Where a telescoping boom leaves its housing, it slides on nylon pads. The two lower pads face forward, toward fresh concrete, and their front ends need shielding from splashes and stones. Sizes are from the boom's axis, sideways and down.

- Part of the pad to be shielded, under the boom: 145 to 279 mm out, 121 to 159 mm down; its front end lies 30 mm behind the housing's front plate face.
- Moving boom: underside 120 mm down, never to be touched. A brace under its front end hangs to 263 mm down and reaches 216 mm out; with the boom in, it stops 50 mm before the front plate.
- Front plate: 20 mm steel, reaching 370 mm out, its opening for boom and pads 280 mm out and 160 mm down, with M8 threads 300 mm out, at 148 and 208 mm down, mirrored on the other side.
- A cylinder's flange reaches 80 mm out from the middle.
- Worn pads are drawn out forward, on site.
- No working load, only knocks and a pressure washer. 120 a year.

The pads come out forward, so the shield has to come off: a flat plate on two M8 bolts. It carries nothing but knocks, and mild steel S235 is enough, laser-cut and painted. At 6 mm thick, a kick won't bend it back to the pad 30 mm behind.

The plate measures 150 x 96 mm. It spans 165 to 315 mm out, which covers most of the pad's end under the boom and reaches past the threads. Its top edge lies 130 mm down, 10 mm below the moving boom's underside; with the boom in, the brace stops 44 mm before the plate. Its lower edge overlaps the front plate well below the pad, so spray can't get in from underneath.

Both 9 mm holes sit near one short edge, 60 mm apart and level about the plate's middle. Turned round, the same plate therefore fits the other side. Corners are rounded 6 mm.

CAD program (CadQuery, mm):

```python
"""Pad guard. The origin is the middle of the plate, 240 out from the boom's axis and 178 below it; +x points outward, +z up."""

import cadquery as cq

CLEAR = {3: 3.4, 4: 4.5, 5: 5.5, 6: 6.6, 8: 9, 10: 11, 12: 13.5, 16: 17.5}  # ISO 273 clearance holes
PAD_GUARD = (150, 96, 6)
PAD_GUARD_BOLTS = [(60, -30), (60, 30)]

w, h, t = PAD_GUARD
# before a lower mouth pad
result = (
    cq.Workplane("XZ")
    .box(w, h, t)
    .edges("|Y")
    .fillet(6)
    .faces("<Y")
    .workplane(origin=(0, 0, 0))
    .pushPoints(PAD_GUARD_BOLTS)
    .hole(CLEAR[8])
)
```
